A barn robot's cover floats 30 mm each way and trips a stop when pushed with up to 130 N. Datum: floor at the robot's middle; x left, y to the tail, in mm. Fifty a year; one simple tool.
- Rim at z 304. In front it stays 6 inside the bow: radius 165 about (−188, −430), then swept 26° to the left; on the right it runs back at 14° to the y axis.
- When pushed in by 30, it must still cover contacts at x −504 and a door at y 557, which runs left to x 434. On the left it stays within x 470.
- Inside: an actuator up to z 427 near (385, 443).
- On top: 22.3 holes at x 12, y 240, 315 and 444.
- Left: M12 lamps at y 52 and 185, z 346.
- Tail, x ±130: 70 mm grips at z 440, M6 screws at z 352.
- Sonar at (−56, −224, 507), facing 10° right and 12° up: 14 mm eyes 20 apart, 5 mm bosses 7 above and below.

One large shell and one cheap tool point to vacuum forming: 8 mm ABS sheet over a male tool, then trimmed and drilled on a jig. About 1.0 m² of sheet becomes a shell of 1.5 m², which leaves the wall some 5 mm thick on average. ABS stands barn damp, and brackets can be solvent-bonded to it.

Forming asks for draft and soft edges. The walls lean 3°, the shoulders are rounded by 60 mm and the roof's ridges by 160, so the sheet doesn't thin sharply.

The rim reaches x −540 and y 589. Pushed in by 30 mm, it still stands 6 mm outside the contacts and 2 mm outside the door, or 1 mm at the door's left end. There a plain corner of 89 mm radius would leave the last 39 mm of the door bare, by up to 20 mm, so a heel fills that corner out to 30 mm radius at the rim. The heel leans in by 10° and sinks into the plain corner at about z 420, well below the shoulder, which keeps its 60. On the left the rim ends at 465.

A level deck at z 550 carries the buttons and keypad. Ahead, the roof slopes down at 14°, and a bevel falls to each flank, on the left still well above the actuator.

The sonar needs a steeper face than that slope, so a pod 124 mm wide grows out of it, turned and tilted as asked. It tapers by 12° to leave the tool, with 19 mm edges and a 24 mm blend at its foot.

The model, in build123d:

```python
"""Hood."""

import math
from functools import cache
from build123d import *

HALF, LENGTH = 485, 1190
TAIL = LENGTH / 2
NOSE_X, NOSE_R = -188, 165
SWEEP, LEFT_R = 26, 460
RIGHT_LEAN = 14
BODY_RIGHT, BODY_TAIL, RIGHT_R, TAIL_R = 465, 566, 60, 55  # the door and the right flank stand further inside the hood's rim than the hood can give
HOOD_Z, HOOD_IN, HOOD_LEFT, HOOD_LEFT_R = 304, 6, 465, 450
HOOD_RIGHT, HOOD_RIGHT_R, HOOD_TAIL_R = 540, 400, 95  # it overhangs the charging contacts
HOOD_WALL, DRAFT = 5, 3
CROWN_Z, CROWN_Y, SLOPE = 550, 205, 14
LEFT_EDGE, LEFT_BEVEL = 205, 12.5
RIGHT_EDGE, RIGHT_BEVEL = -207, 32
RIDGE_R, EDGE_R = 160, 60
POD_X, POD_Y, POD_TURN = -58, -238, -10
POD_WIDE, POD_TOP, POD_LEAN, POD_FALL = 124, 550, 12, 17
POD_R, POD_BLEND = 19, 24
HEEL_IN, HEEL_R, HEEL_LEAN = 1, 30, 10  # it keeps the door's left end covered when the hood is pushed in
SONAR_UP, SONAR_PITCH, SONAR_D = 69, 20, 14
SONAR_EYES = [(-SONAR_PITCH / 2, 0), (SONAR_PITCH / 2, 0)]
BEZEL_SCREWS = [(0, -7), (0, 7)]
BEZEL_BOSS = 5
CONTROLS_X, STOP_Y, START_Y, KEYPAD_Y = 12, 315, 240, 444
PANEL_HOLE = 22.3  # IEC 60947-5-1 mounting hole
LAMP_YS = (52, 185)
LAMP_Z = 346
LAMP_THREAD = 12
GRIP_X = 130
GRIP_Z = 440
GRIP_D = 70
LOCK_Z, LOCK_HOLE = 352, 8  # a screw under each grip locks the hood to its carrier
SIDES = (1, -1)


def tan(degrees):
    return math.tan(math.radians(degrees))


def way(degrees):
    return Vector(math.cos(math.radians(degrees)), math.sin(math.radians(degrees)))


BODY_PLAN = (HALF, BODY_RIGHT, BODY_TAIL, LEFT_R, RIGHT_R, TAIL_R)
HOOD_PLAN = (HOOD_LEFT + HOOD_IN, HOOD_RIGHT + HOOD_IN, TAIL, HOOD_LEFT_R, HOOD_RIGHT_R, HOOD_TAIL_R)


def corners(inset=0, sizes=BODY_PLAN):
    """The plan's corners with their radii, clockwise from the left shoulder."""
    left, right, tail, left_r, right_r, tail_r = [size - inset for size in sizes]
    centre, reach = Vector(NOSE_X, NOSE_R - TAIL), NOSE_R - inset
    nose = centre + way(225 + (SWEEP + RIGHT_LEAN) / 2) * (reach / math.cos(math.radians(45 + (SWEEP - RIGHT_LEAN) / 2)))
    return [
        (Vector(left, nose.Y + (left - nose.X) * tan(SWEEP)), left_r),
        (nose, reach),
        (Vector(-right, nose.Y + (right + nose.X) / tan(RIGHT_LEAN)), right_r),
        (Vector(-right, tail), tail_r),
        (Vector(left, tail), tail_r),
    ]


def plan(inset=0, sizes=BODY_PLAN):
    with BuildSketch() as sketch:
        Polygon(*[point for point, _ in reversed(corners(inset, sizes))], align=None)
        for point, radius in corners(inset, sizes):
            fillet(sketch.vertices().sort_by_distance(point)[0], radius)
    return sketch.sketch


POD = Plane(origin=(POD_X, POD_Y, CROWN_Z - (CROWN_Y - POD_Y) * tan(SLOPE)), x_dir=way(POD_TURN), z_dir=(0, 0, 1))
POD_FACE = Plane(POD.origin, x_dir=POD.x_dir, z_dir=Vector(0, 0, tan(POD_LEAN)) - POD.y_dir)
SONAR = Plane(POD_FACE.from_local_coords((0, SONAR_UP)), POD_FACE.x_dir, POD_FACE.z_dir)
CROWN = Plane.XY.offset(CROWN_Z)
STOP, START, KEYS = [CROWN.shift_origin((CONTROLS_X, y, CROWN_Z)) for y in (STOP_Y, START_Y, KEYPAD_Y)]
LAMPS = [Plane((HOOD_LEFT - (LAMP_Z - HOOD_Z) * tan(DRAFT), y, LAMP_Z), x_dir=(0, 1, 0), z_dir=(1, 0, tan(DRAFT))) for y in LAMP_YS]
GRIPS, LOCKS = [[Plane((side * GRIP_X, TAIL - HOOD_IN - (z - HOOD_Z) * tan(DRAFT), z), x_dir=(1, 0, 0), z_dir=(0, 1, tan(DRAFT))) for side in SIDES] for z in (GRIP_Z, LOCK_Z)]


def hood_holes():
    """Each opening of the hood: its plane and diameter."""
    eyes = [(SONAR.shift_origin(SONAR.from_local_coords(at)), SONAR_D + 1) for at in SONAR_EYES]
    screws = [(SONAR.shift_origin(SONAR.from_local_coords(at)), BEZEL_BOSS + 0.5) for at in BEZEL_SCREWS]
    tail = [*[(at, GRIP_D) for at in GRIPS], *[(at, LOCK_HOLE) for at in LOCKS]]
    return [*eyes, *screws, *tail, *[(at, PANEL_HOLE) for at in (STOP, START, KEYS)], *[(at, LAMP_THREAD + 1) for at in LAMPS]]


def pod_body(wall):
    """The sensor pod: a tapered block whose top falls back into the slope."""
    with BuildPart() as pod:
        with Locations(POD.location * Pos(0, 130, 50)):
            Box(200, 320, 200)
        faces = [Plane(POD.from_local_coords((side * POD_WIDE / 2, 0)), z_dir=POD.x_dir * side + Vector(0, 0, tan(POD_LEAN))) for side in (1, -1)]
        peak = POD_FACE.from_local_coords((0, (POD_TOP - POD.origin.Z) / POD_FACE.y_dir.Z))
        faces += [POD_FACE, Plane(peak, z_dir=POD.y_dir * tan(POD_FALL) + Vector(0, 0, 1))]
        for face in faces:
            split(bisect_by=face.offset(-wall), keep=Keep.BOTTOM)
        buried = pod.faces().sort_by(Axis.Z)[0].edges() + pod.faces().sort_by(Axis.Y)[-1].edges()
        fillet([edge for edge in pod.edges() if edge not in buried], POD_R - wall)
    return pod.part


def heel_body(wall):
    """Fills out the left tail corner at the rim, and sinks into it below the shoulder."""
    with BuildPart() as heel:
        with Locations((HOOD_LEFT, TAIL - HOOD_IN, HOOD_Z + 65)):
            Box(240, 240, 140)
        for normal in ((1, 0, tan(HEEL_LEAN)), (0, 1, tan(HEEL_LEAN))):
            split(bisect_by=Plane((HOOD_LEFT - HEEL_IN, TAIL - HOOD_IN - HEEL_IN, HOOD_Z), z_dir=normal).offset(-wall), keep=Keep.BOTTOM)
        fillet(max(heel.edges(), key=lambda edge: edge.center().X + edge.center().Y), HEEL_R - wall)
    return heel.part


@cache
def hood_body(wall=0, bottom=HOOD_Z):
    """The hood as a solid; with a wall, the room inside it."""
    with BuildPart() as roof:
        with Locations((0, 0, CROWN_Z - wall)):
            Box(1400, 1600, 700, align=(Align.CENTER, Align.CENTER, Align.MAX))
        for edge, normal in (((0, CROWN_Y), (0, -tan(SLOPE), 1)), ((LEFT_EDGE, 0), (tan(LEFT_BEVEL), 0, 1)), ((RIGHT_EDGE, 0), (-tan(RIGHT_BEVEL), 0, 1))):
            split(bisect_by=Plane((*edge, CROWN_Z), z_dir=normal).offset(-wall), keep=Keep.BOTTOM)
        fillet([edge for edge in roof.edges() if abs(edge.center().X) < 690 and abs(edge.center().Y) < 790], RIDGE_R - wall)
    inset = HOOD_IN + wall / math.cos(math.radians(DRAFT))
    rings = [Plane.XY.offset(z) * plan(inset + (z - HOOD_Z) * tan(DRAFT), HOOD_PLAN) for z in (HOOD_Z - 100, CROWN_Z + 50)]
    pod, heel = pod_body(wall), heel_body(wall)
    with BuildPart() as hood:
        loft(rings, ruled=True)
        add(roof.part, mode=Mode.INTERSECT)
        roof_edges = [edge for face in hood.faces() if face.normal_at().Z > 0.3 for edge in face.edges()]
        fillet([edge for face in hood.faces() if abs(face.normal_at().Z) < 0.1 for edge in face.edges() if edge in roof_edges], EDGE_R - wall)
        add(pod)
        slope = hood.faces().filter_by(GeomType.PLANE).filter_by(lambda face: face.inner_wires())[0]
        fillet(slope.inner_wires()[0].edges(), POD_BLEND + wall)
        add(heel)
        split(bisect_by=Plane.XY.offset(bottom))
    return hood.part


outside, room = hood_body(), hood_body(HOOD_WALL, HOOD_Z - 20)
with BuildPart() as hood:
    add(outside)
    add(room, mode=Mode.SUBTRACT)
    for at, d in hood_holes():
        with Locations(at):
            Cylinder(d / 2, 3 * HOOD_WALL, mode=Mode.SUBTRACT)

result = hood.part
```
